To saw up to a wall, the operator swings the front half of the blade guard up on a hinge; this piece is that half's rim. The blade is 508 mm across. Angles are from its axis, up from the forward horizontal: the guard splits at 83.5°, and a hinge leaf with a flat base 56 mm long and 45 mm wide is screwed on just ahead of the split with three M8 screws from inside. The side sheets stand 84 mm apart inside. At full depth the saw tilts 13.5° nose down and the axis is 60 mm above the floor, which the rim must not touch. It meets water, slurry and stone chips. Make 150 a year.

How far down the rim may reach is settled at full depth. The arc ends 13.5° above the forward horizontal, so with the saw tilted its end points straight down. An 18 mm straight toe follows and stops about 42 mm above the floor.

The inside radius is 282 mm, 28 mm outside the blade, which also leaves room for the screw heads. Next to the split the band is flat for about 61 mm, so the hinge leaf beds fully; three 9 mm holes take its screws.

A strip of 3 mm S235, 84 mm wide, is laser-cut, rolled over 57.5° and welded between the side sheets, then powder coated. The gentle radius needs only plain rolls.

The part in FreeCAD (millimetres):

```python
"""Front guard band."""

import FreeCAD as App
import Part
from FreeCAD import Vector
from math import cos, radians, sin


def polar(r, angle, start=Vector(0, 0, 0)):
    return start + Vector(r * cos(radians(angle)), 0, r * sin(radians(angle)))


SHEET = 3
CLEAR = {6: 6.6, 8: 9, 10: 11, 12: 13.5, 14: 15.5}
SINK = -13.5
GUARD_R = 285
GUARD_W = 90
SPLIT = 83.5
FLAT = 12.5
TOE = polar(18, -SINK - 90, polar(GUARD_R, -SINK))
SPLIT_TOP = polar(GUARD_R / cos(radians(FLAT)), SPLIT)
LEAF_BOLTS = [(-14, -13), (-14, 13), (-40, 0)]


def on_band(angle):
    """A plane on the guard's rim: x runs forward along it, z outward."""
    return App.Placement(polar(GUARD_R, angle), App.Rotation(Vector(0, 1, 0), 90 - angle))


first, last = -SINK, SPLIT - FLAT
middle = (first + last) / 2
end = polar(2, last - 90, SPLIT_TOP)
inner_r = GUARD_R - SHEET
width = GUARD_W - 2 * SHEET

outer_arc = Part.Arc(polar(GUARD_R, first), polar(GUARD_R, middle), polar(GUARD_R, last))
inner_arc = Part.Arc(polar(inner_r, last), polar(inner_r, middle), polar(inner_r, first))
end_inner = polar(-SHEET, last, end)
toe_inner = polar(-SHEET, first, TOE)

profile = Part.Wire([
    Part.makeLine(TOE, polar(GUARD_R, first)),
    outer_arc.toShape(),
    Part.makeLine(polar(GUARD_R, last), end),
    Part.makeLine(end, end_inner),
    Part.makeLine(end_inner, polar(inner_r, last)),
    inner_arc.toShape(),
    Part.makeLine(polar(inner_r, first), toe_inner),
    Part.makeLine(toe_inner, TOE),
])
band = Part.Face(profile).extrude(Vector(0, width, 0))
band.translate(Vector(0, -width / 2, 0))

plane = on_band(last)
bolt_holes = [
    Part.makeCylinder(
        CLEAR[8] / 2,
        4 * SHEET,
        plane.multVec(Vector(x, y, -2 * SHEET)),
        polar(1, last),
    )
    for x, y in LEAF_BOLTS
]

result = band.cut(bolt_holes)
Part.show(result)
```
